In a robot's wrist, a small mitre gear must sit at the right distance from its mate. The gear's shaft is located by a ball bearing at the bottom of a blind bore, and this part fills the gap behind that bearing.

- Bearing: 8 × 16 × 5 mm; its turning inner ring is 10.6 mm across
- Bore: 16.02 mm, ending in a shoulder that is open inside 13 mm
- Gap between outer ring and shoulder: 0.5 mm nominal, ±0.41 mm from one wrist to the next
- The gap must be matched in steps of 0.05 mm
- Thrust from the gear: up to 60 N, toward the shoulder
- Runs in gear oil
- 600 wrists a year, one fitted in each

The gap can be anything from 0.09 to 0.91 mm, so one thickness won't do. I make the part as a set in 0.05 mm steps up to 1 mm, and the fitter picks one after a dry trial of the gears. The middle size is 0.5 mm.

Precision stainless strip brings the thickness with it, so only the outline has to be cut. A laser cuts the whole set from one program.

The ring is 15.8 mm outside, which drops into the 16.02 mm bore. Its 12.5 mm hole stands 0.95 mm clear of the turning inner ring all round, so the shim touches only the still outer ring. Between 13 and 15.8 mm it bears on 63 mm² of shoulder, and 60 N gives about 1 MPa.

The part in CadQuery (millimetres):

```python
"""Rod shim."""

import cadquery as cq

SHIM = 0.5  # shims come in steps of 0.05 up to 1; the middle one is drawn
BEARING_D = 16  # 688, ISO 15
BORE = 12.5
D = BEARING_D - 0.2

result = cq.Workplane("XY").circle(D / 2).circle(BORE / 2).extrude(SHIM)
```
